On top of a valve's shaft, one part has to work two end-of-travel switches and show the position. Heights count from the drive's flat top, angles from the +x axis. The shaft ends at 30 mm in a square of 11 mm across flats and 14 mm long. One flat faces 260° when the valve is shut; to open it, the shaft turns 125° clockwise, seen from above. A box floor lies at 2.5 mm; a lid from 32 to 35 mm has a 28.6 mm hole through which the pointer must be seen. The switch plungers are 9.25 mm high at −20° (shut) and +20° (open), with their free tips 34.8 mm from the axis. Each must be pressed 1.2 mm at its end of travel, trips at 0.7 mm and should do so only in the last 2°; the switch bodies begin at 37.1 mm. Posts stand 39 mm out. The temperature is up to 80 °C, and 600 are needed yearly.

Hub, two arms and pointer come out of one PC-ABS moulding, so switches and pointer cannot get out of step.

- **Arms:** they stand 82.5° to either side of the middle, which is half of 125° plus the switch's 20°. Each therefore meets only its own plunger, at its own end.
- **Crest:** 36 mm radius at plunger height. It presses 1.2 mm and stays 1.1 mm off the switch body. A flank cut at 30° beside it drops away fast enough to trip the switch about 2° before the end.
- **Hub:** 31 mm across at its foot, from 0.2 mm above the floor to 0.2 mm below the lid. A 28 mm knob continues to the lid's top and ends in a 1.5 mm high pointer ridge. The shoulder keeps the cam in.
- **Square:** the socket is 11.2 mm at its mouth and narrows upward to about 11.03 mm at the shaft's top, so it slides on easily and ends with little play.
- **Walls:** hub and arms are hollow from below, with outer walls of 2 to 3 mm, to limit sink marks.

CAD program (CadQuery, mm):

```python
"""Cam. Drawn at mid-stroke, pointer toward -x; it lies between the housing's floor and the lid."""

from math import asin, cos, radians, sin, tan
import cadquery as cq

SHUT, SWING = 260, 125  # where a flat of the shaft's square faces when shut, and the shaft's turn
TOP_SQUARE = 11
SHAFT_TOP = 151
DRUM_TOP = 121
DRAFT = 1
BOX_H = 32
BOX_WALL = 2.5
LID_T = 3
KNOB_R = 14
CAM_R, CAM_FOOT = 15.5, BOX_WALL + 0.2
LOBE_R, LOBE_W, LOBE_H, LOBE_FLANK = 36, 8, 9.5, 30  # trips about 2 degrees before each end
SWITCH_Z = 6
SWITCH_T = 6.5
SWITCH_TURN = 20


def turned(*points):
    """A profile of (radius, z), revolved about z."""
    return cq.Workplane("XZ").polyline(points).close().revolve(360, (0, 0), (0, 1))


def pin(d, z0, z1, draft=0.5):
    """A round feature of a moulding: d across at z0, narrowing toward z1."""
    return turned((0, z0), (d / 2, z0), (d / 2 - abs(z1 - z0) * tan(radians(draft)), z1), (0, z1))


def lobes(wall=0):
    """Two arms, each ending in a short flank and a level crest; with wall, the hollows under them."""
    crest = LOBE_R + (SWITCH_Z + SWITCH_T / 2 - CAM_FOOT) * tan(radians(DRAFT))
    side = LOBE_W / 2
    a = asin(side / crest)
    profile = (
        cq.Workplane("XY", origin=(0, 0, CAM_FOOT))
        .transformed(rotate=(0, 0, -SWING / 2 - SWITCH_TURN))
        .moveTo(KNOB_R, -side)
        .lineTo(crest * cos(a), -side)
        .threePointArc((crest * cos(a / 2), -crest * sin(a / 2)), (crest, 0))
        .lineTo(crest - side * tan(radians(LOBE_FLANK)), side)
        .lineTo(KNOB_R, side)
        .close()
    )
    if wall:
        profile = profile.offset2D(-wall)
    return profile.extrude(LOBE_H - wall, taper=DRAFT).mirror("XZ", union=True)


foot, socket, top = CAM_FOOT, SHAFT_TOP - DRUM_TOP - 9, BOX_H + LID_T

square = (
    cq.Workplane("XY", origin=(0, 0, socket))
    .transformed(rotate=(0, 0, SHUT - SWING / 2))
    .rect(TOP_SQUARE + 0.2, TOP_SQUARE + 0.2)  # closes on the square's top
    .extrude(top - socket - 2.5, taper=0.55)
)
pointer = (
    cq.Workplane("XY", origin=(-KNOB_R / 2, 0, top))
    .slot2D(KNOB_R - 1, 2)
    .extrude(1.5, taper=5)
)

result = (
    pin(2 * CAM_R, foot, BOX_H - 0.2, DRAFT)
    .union(pin(2 * KNOB_R, BOX_H - 0.2, top, DRAFT))
    .union(lobes())
    .cut(lobes(2))
    .cut(pin(2 * CAM_R - 5, foot, top - 2.5, 2))
    .union(pin(19.5, top - 2.5, socket, DRAFT))
    .cut(square)
    .union(pointer)
)
```
